This is the front of the lowest and widest drawer in a chest. It sits at shin height, so nothing may stick out from it, yet it must open with one hand and 10 kg inside.

It closes flush in an opening 639 mm wide and 165 mm high. From the opening's centre line and the shelf below:

- The drawer's sides, 12 mm thick, are centred at 300.5 mm left and right. Their front ends are bored for 6 × 30 dowels at heights 50.5 and 114.5, 18 mm of each in the side.
- The drawer's bottom is plywood up to 6.4 mm thick, underside at height 20.

A child may stand on the open front: 270 N. Homes are dry in winter and damp in summer. Yearly need: 2,000.

With no handle allowed, the hand needs a hold in the front itself. A notch in the top edge, 90 mm long and 22.5 mm deep, takes the fingers, which pull on its inner face. The notch shows the wood's full thickness, so the front is solid oak, and the edges of both faces have a 1.5 mm radius, the notch included.

The notch is where a child's weight bends the front most. Over 601 mm between the sides, 270 N gives 41 N m. The 138.5 mm left below the notch, 18 mm thick, sees 41,000 / 57,500 = 0.7 MPa.

The front is 635 × 161 mm, with 2 mm of gap all round for the oak to swell into; its grain runs along the width. Dowel holes are 13 mm deep. The groove for the bottom is 6.6 × 6 mm and stops behind the drawer's sides, so it doesn't show at the ends. Everything is routed from the two faces.

The part in CadQuery (millimetres):

```python
"""Wide front."""

import cadquery as cq

WIDTH = 900
HEIGHT = 820
RISE = 70  # floor to case
BOARD = 18  # case and doors are oak-veneered plywood, the drawers' fronts solid oak
SPAN_X, SPAN_Z = WIDTH - BOARD, HEIGHT - RISE - BOARD
COLUMN, ROW = WIDTH / 4, SPAN_Z / 4
GRID_X = [0, COLUMN, 2 * COLUMN, SPAN_X - COLUMN, SPAN_X]  # a medium opening is twice as wide as a small one
ACROSS = [SPAN_X - x for x in reversed(GRID_X)]  # the span of a panel or drawer of so many columns
OPEN_H = ROW - BOARD
EASE = 1.5  # edge radius of lippings, bands and fronts; other edges are broken by sanding and drawn square
GAP = 2  # round each front
SPARE = 1
SHEET_FIT = 0.6  # grooves and housings take the thickest plywood that EN 315 allows
THIN, GROOVE = 6, 6  # drawer bottoms and the back's tongue, and the depth of their grooves
GROOVE_W = THIN + SHEET_FIT
PITCH = 32  # System 32 boring
DOWEL_IN = 12
FRONT_H = OPEN_H - 2 * GAP
NOTCH_D, LONG_NOTCH = 45, 90
WALL = 12
BOX_Z = 10  # the box hangs so far over the panel below
SHOULDER = 10  # wood behind a groove or housing
FLOOR_Z = BOX_Z + SHOULDER
PEG_D = 6
PEG_Z = (OPEN_H / 2 - PITCH, OPEN_H / 2 + PITCH)  # close enough for the solid front to swell and shrink
SIDE_ROOM = 13  # a standard 1/2 inch slide takes 12.7 to 13.5


def opening(columns):
    return ACROSS[columns] - BOARD


def side_x(columns):
    return opening(columns) / 2 - SIDE_ROOM - WALL / 2


columns = 3
notch = LONG_NOTCH

finger_notch = cq.Workplane("XZ").center(0, OPEN_H - GAP).slot2D(notch, NOTCH_D).extrude(-BOARD)
inside = cq.Workplane("XZ", origin=(0, BOARD, 0))

front = (
    cq.Workplane("XZ")
    .center(0, OPEN_H / 2)
    .rect(opening(columns) - 2 * GAP, FRONT_H)
    .extrude(-BOARD)
    .cut(finger_notch)
    .faces("|Y")
    .edges()
    .fillet(EASE)  # a finger pulls on a notch's inner edge
    .copyWorkplane(inside)
    .pushPoints([(hand * side_x(columns), z) for hand in (-1, 1) for z in PEG_Z])
    .circle(PEG_D / 2)
    .cutBlind(DOWEL_IN + SPARE)
    .copyWorkplane(inside)
    .center(0, FLOOR_Z + GROOVE_W / 2)  # groove for the bottom
    .slot2D(2 * side_x(columns) + GROOVE_W, GROOVE_W)
    .cutBlind(GROOVE)
)

result = front
```
